A conductor behind a drone's power board shares one pole of the battery among four motor sockets, each drawing 45 A steadily and 140 A for seconds; two are used per machine, one for each pole, so 6000 a year. From the board's centre, the socket pins of 5.3 mm diameter stand at ±36 and ±62 mm along and 7.5 mm up, and the battery terminal's 8 mm pin at 12 mm to the left and 9 mm up; all are soldered and reach 5.4 mm past the board's back. The second conductor is this piece turned through 180° about the centre and must stay at least 2.5 mm away, mounting posts begin 20.9 mm from the centreline, and an earthed plate lies 8 mm behind the board, under a sealed lid.

The terminal sits between the two pairs of sockets, so the current splits there. Each side of the bar carries two motors: 90 A steadily and 280 A at peak.

I cut the bar from 3 mm copper, 138 × 15 mm, which gives 45 mm². That is 2 A/mm² steadily and about 6 at peak. At an inner socket's hole 28.5 mm² remain, and even there the steady figure is 3.2 A/mm².

The long edges lie 1.5 and 16.5 mm from the board's centreline. Turned round, the same piece serves the other pole with 3 mm between the two, so one drawing covers both. The outer edge stays 4.4 mm from the mounting posts.

Holes are 0.2 mm larger than the pins, which leaves a gap for solder to fill. Laser cutting needs no tool for a flat outline. Corners have 3 mm radii, and the bar is tumbled and then tinned, so that it solders well and does not tarnish.

The model, in CadQuery:

```python
"""Bus bar. The plus bar; turned round, it is the minus bar. The sockets' and the terminal's pins are soldered in it."""

import cadquery as cq

BAR_HALF = 69
BAR_YS = (1.5, 16.5)
BAR_T = 3
MOTOR_SOCKETS, TERMINALS = [(x, 0) for x in (-62, -36, 36, 62)], [(s * -12, s * sum(BAR_YS) / 2) for s in (1, -1)]
SOCKET_PINS = [(0, 7.5), (0, -7.5)]
SOCKET_PIN = 5.3
TERMINAL_PIN = 8

result = (
    cq.Workplane("XY")
    .center(0, sum(BAR_YS) / 2)
    .rect(2 * BAR_HALF, BAR_YS[1] - BAR_YS[0])
    .extrude(BAR_T)
    .edges("|Z")
    .fillet(3)
    .faces(">Z")
    .workplane(origin=(0, 0, 0))
    .pushPoints([(x, y + SOCKET_PINS[0][1]) for x, y in MOTOR_SOCKETS])
    .hole(SOCKET_PIN + 0.2)
    .faces(">Z")
    .workplane(origin=(0, 0, 0))
    .pushPoints(TERMINALS[:1])
    .hole(TERMINAL_PIN + 0.2)
)
```
